- Closes the underside of a lid handle on a table grill, and keeps a sprung catch in its bearings.
- 60,000 a year.
- Datum: the catch's axis, along x; y toward the cook; z = 0 on the handle's underside, where the cover lies.
- Handle: 112 mm wide, front edge at y = 21.2. Bosses for 2.9 mm screws at x = ±48.7, y = 8; screw heads 5.5 mm.
- The catch's stubs lie in open slots at x = ±41.5 to ±44.2 and must not drop out.
- The catch is 82 mm wide. Its tongue hangs down at y = −2.5 to 0.5, and its finger lip at y = 9 to 11.6. Its front edge, at y = 14.5, needs a rest at z = 0.
- The spring presses that edge down with about 3 N.
- The grill's housing begins at y = −14.6.
- Fingers, steam and fat.

The cover has three jobs: shut the bearing slots, stop the catch and give the fingers a smooth surface. The loads are a few newtons, so a flat plate of PBT-GF30, 2.5 mm thick, does it. The whole shape lies in one half of a simple mould.

It is as wide as the handle and ends flush with its front. A window 83 mm wide lets the tongue and finger lip through with about 0.7 mm at each side. The window ends at y = 13.2, so the catch's front edge overlaps the plate by 1.3 mm and comes to rest there.

The window is open to the rear, which makes the cover a U. Its two arms are about 14 mm wide. They lie under the stubs and take the screws through 3.4 mm holes. The arms end at y = −12, clear of the grill's housing.

The model, in OpenSCAD:

```openscad
// Catch cover. The catch's axis lies at y = 44 here, not at y = 0; z = 0 is the handle's underside.

$fn = 96;

GRIP_X = 56;
GRIP_Y = 65;
COVER_T = 2.5;
COVER_Y = 32;
COVER_R = 1.5;
COVER_DRAFT = 3;
COVER_SCREWS = [[-48.7, 52], [48.7, 52]];
SCREW_D = 3.4;
SCREW_DRAFT = 1;
CATCH_X = 41;
eps = 0.01;

// A plate with round corners that narrows downward from z = 0.
module plate(x0, x1, y0, y1, height, r, draft) {
    hull()
        for (x = [x0 + r, x1 - r], y = [y0 + r, y1 - r])
            translate([x, y, -height])
                cylinder(h = height, r1 = r - height * tan(draft), r2 = r);
}

// A prism that narrows upward from z0, run on by eps at both ends.
module block_cutter(x0, x1, y0, y1, z0, height, draft) {
    grow = 2 * eps * tan(draft);
    shrink = 2 * (height + eps) * tan(draft);
    size = [x1 - x0, y1 - y0];

    translate([(x0 + x1) / 2, (y0 + y1) / 2, z0 - eps])
        linear_extrude(
            height = height + 2 * eps,
            scale = [(size.x - shrink) / (size.x + grow), (size.y - shrink) / (size.y + grow)]
        )
            square([size.x + grow, size.y + grow], center = true);
}

module cover() {
    plate(-GRIP_X, GRIP_X, COVER_Y, GRIP_Y + 0.2, COVER_T, COVER_R, COVER_DRAFT);
}

module opening() {
    block_cutter(-CATCH_X - 0.7, CATCH_X + 0.7, COVER_Y - 5, GRIP_Y - 7.8, -COVER_T, COVER_T, COVER_DRAFT);
}

module screws() {
    for (p = COVER_SCREWS)
        translate([p.x, p.y, -COVER_T - eps])
            cylinder(
                h = COVER_T + 2 * eps,
                r1 = SCREW_D / 2 + eps * tan(SCREW_DRAFT),
                r2 = SCREW_D / 2 - (COVER_T + eps) * tan(SCREW_DRAFT)
            );
}

difference() {
    cover();
    opening();
    screws();
}
```
